This part is the face and frame of a 1,664 x 56 mm rack power strip, and it also closes the far end, 43 mm deep. Measure x from the cord end, z from one side and y back from the face. A cord cap fills x = 0 to 46.

Outlets with 24 mm square bodies sit at z = 37, in three rows of eight at 35 mm pitch from x = 406, 1,071 and 1,385. Each has a key rib 4.4 mm wide at +4.9 in x, reaching 13 mm up from centre, and a light pipe at -17.5, z = 48, with a 2.75 mm neck and crush ribs to 3.08 mm. Breaker noses of 36 x 19 mm sit at x = 200 and 303, z = 18.5, with M3 screws 23 mm either side. A 128 x 41 mm control panel is centred at x = 959, z = 28. Board standoffs of 4.2 mm stand 18 mm before and 271.5 mm after each row's first outlet, at z = 20.5 and 35.5. A bay behind the control panel, three board posts, ten screw spacers and two earth studs are welded to the back of the face.

The rear cover is 53.6 mm wide inside. Its M3 screws enter both sides at y = 12.5, x = 200, 692, 1,030 and 1,351, and at y = 28.5, x = 1,656.5. Outlets are pulled with 67 N; 4,000 a year.

A long face with many openings, at 4,000 a year, suits turret-punched and folded sheet. I use 1.2 mm galvanised steel DX51D, powder coated after welding.

The channel and its end tabs are 53.0 mm wide outside, which leaves the cover 0.3 mm each side in bare metal. Two facing coats of powder, about 0.07 mm each, take 0.14 mm of that and leave 0.16 mm. At 53.3 mm outside, only 0.01 mm would be left each side, and the cover would bind. The narrower channel brings the seam collars at x = 1,030 to 48.4 mm apart, and the foot of the control panel's bay is 48.6 mm wide. So the bay goes in 10 mm nearer the cord end, slides under the collars and is welded before the screw spacers. Its legs are 19 mm deep, enough to carry the seam screws at 12.5 mm. The far end folds down from the face as a full 56 mm wall, with a tapped tab turned in at each side.

Outlet windows are 24.5 mm square with a notch for the key rib, so an outlet cannot go in the wrong way round. At 35 mm pitch, 10.5 mm of steel remains between them, less the light pipe's 3 mm hole. The breaker windows clear their noses by 0.3 mm a side, and the panel window clears by 0.5 mm.

Sheet of 1.2 mm is too thin for an M3 thread, so each seam hole has a drawn collar that makes it 2.3 mm deep. The same collar guides each light pipe.

The part in CadQuery (millimetres):

```python
"""Front channel."""

import math

import cadquery as cq

LENGTH, HEIGHT, DEPTH = 1664, 56, 43
MID = HEIGHT / 2
T, R = 1.2, 1  # sheet and inner bend radius
BEND = T + R
CAP = 46
SEAM_GAP = 0.5
NEST = 0.3  # play at each side between the rear channel and what it laps, in bare metal; two coats of powder take 0.14
SIDE = MID - T - NEST
FRONT_LEG = 19
SEAM_X, SEAM_Y = (200, 692, 1030, 1351), 12.5
END_TAB = (28.5, 15, 13, 7.5)
RELIEF, RELIEF_PAST = 1.5, 0.6
LIP_W = 16
COLLAR_D = 3
COLLAR_H = 1.1
SINK_D, SINK_HOLE = 5.4, 3.7
GROUPS, PER_GROUP, PITCH, OUTLET_Z = (406, 1071, 1385), 8, 35, 37
ROW = (PER_GROUP - 1) * PITCH
OUTLET_X = [first + i * PITCH for first in GROUPS for i in range(PER_GROUP)]
BLADE_X = 4.9
BODY = 24
WINDOW = 24.5
KEY_W, KEY_TOP = 4.4, 13  # rib over the T slot, which also keys the outlet
KEY_WINDOW = (KEY_W + WINDOW - BODY, KEY_TOP + (WINDOW - BODY) / 2)
LED_X = -PITCH / 2
LED_Z = 48
POSTS = [(x, MID + z) for x in (-18, ROW + 26.5) for z in (-7.5, 7.5)]
POST_D = 4.2
BREAKER_X, BREAKER_Z, BREAKER_SCREW, GUARD = (200, 303), 18.5, 23, (36, 19, 3.5)
BREAKER_WINDOW = (GUARD[0] + 0.6, GUARD[1] + 0.6)
FASCIA_X = 959
FASCIA = (128, 41)
FASCIA_GAP = 0.5
FASCIA_WINDOW = (FASCIA[0] + 2 * FASCIA_GAP, FASCIA[1] + 2 * FASCIA_GAP)
X, Y, Z = cq.Vector(1, 0, 0), cq.Vector(0, 1, 0), cq.Vector(0, 0, 1)

BREAKER_SCREWS = [(x + side * BREAKER_SCREW, BREAKER_Z) for x in BREAKER_X for side in (-1, 1)]
LIGHTS = [(x + LED_X, LED_Z) for x in OUTLET_X]
POST_AT = [(first + x, z) for first in GROUPS for x, z in POSTS]


def flange(corner, out, up, width, length):
    """A right-angle bend and its leg: the sheet runs "out" to the outer corner, the leg goes "up"."""
    diagonal = math.sqrt(0.5)
    profile = (
        cq.Workplane(cq.Plane(corner, out, out.cross(up)))
        .moveTo(-BEND, 0)
        .threePointArc((BEND * (diagonal - 1), BEND * (1 - diagonal)), (0, BEND))
    )
    if length > BEND:
        profile = profile.lineTo(0, length).lineTo(-T, length)
    return (
        profile.lineTo(-T, BEND)
        .threePointArc((-BEND + R * diagonal, BEND - R * diagonal), (-BEND, T))
        .close()
        .extrude(width / 2, both=True)
    )


def collared(part, plane, points):
    """The sheet with a drawn collar behind each place on its face, for a thread or a light pipe."""
    depth = T + COLLAR_H
    collars = cq.Workplane(plane).pushPoints(points).circle((COLLAR_D + T) / 2).extrude(-depth)
    bores = cq.Workplane(plane).pushPoints(points).circle(COLLAR_D / 2).extrude(-depth)
    return part.union(collars).cut(bores)


def end_wall():
    """A wall of the full height beyond a bend, with a tapped tab folded in at each side."""
    middle, width, tab_l, screw = END_TAB
    root = SIDE - BEND
    wall = (
        cq.Workplane("XY")
        .moveTo((BEND + DEPTH) / 2, 0)
        .rect(DEPTH - BEND, HEIGHT)
        .extrude(T)
        .edges("|Z and >X")
        .fillet(BEND)
        .pushPoints([(middle, -MID), (middle, MID)])
        .rect(width + 2 * RELIEF, 2 * (MID - root + RELIEF_PAST))
        .cutBlind(T)
        .moveTo(middle, 0)
        .rect(width, 2 * root)
        .extrude(T)
        .moveTo(DEPTH, 0)
        .rect(2 * T, LIP_W)
        .cutBlind(T)
    )
    for side in (-1, 1):
        wall = wall.union(flange((middle, side * SIDE, 0), Y * side, Z, width, tab_l))
        wall = collared(wall, cq.Plane((middle, side * SIDE, screw), X, Y * side), [(0, 0)])
    return wall


start, end, web = CAP + SEAM_GAP, LENGTH - BEND, 2 * (SIDE - BEND)
channel = (
    cq.Workplane("XZ")
    .moveTo((start + end) / 2, MID)
    .rect(end - start, web)
    .extrude(-T)
    # outlet windows, each with its key
    .pushPoints([(x, OUTLET_Z) for x in OUTLET_X])
    .rect(WINDOW, WINDOW)
    .cutBlind(-T)
    .pushPoints([(x + BLADE_X, OUTLET_Z + KEY_WINDOW[1] / 2) for x in OUTLET_X])
    .rect(*KEY_WINDOW)
    .cutBlind(-T)
    .pushPoints(POST_AT)
    .circle(POST_D / 2)
    .cutBlind(-T)
    .pushPoints([(x, BREAKER_Z) for x in BREAKER_X])
    .rect(*BREAKER_WINDOW)
    .cutBlind(-T)
    .pushPoints([(FASCIA_X, MID)])
    .rect(*FASCIA_WINDOW)
    .cutBlind(-T)
    .pushPoints(BREAKER_SCREWS)
    .cskHole(SINK_HOLE, SINK_D, 90, depth=T)
)
for way, z in ((Z, MID + SIDE), (-Z, MID - SIDE)):
    channel = channel.union(flange(((start + end) / 2, 0, z), way, Y, end - start, FRONT_LEG))
    channel = collared(channel, cq.Plane((0, SEAM_Y, z), X, way), [(x, 0) for x in SEAM_X])
channel = collared(channel, "XZ", LIGHTS)

end_place = cq.Location(cq.Plane((LENGTH, 0, MID), Y, -X))
result = channel.union(flange((LENGTH, 0, MID), X, Y, web, BEND)).union(
    cq.Workplane(obj=end_wall().val().moved(end_place))
)
```
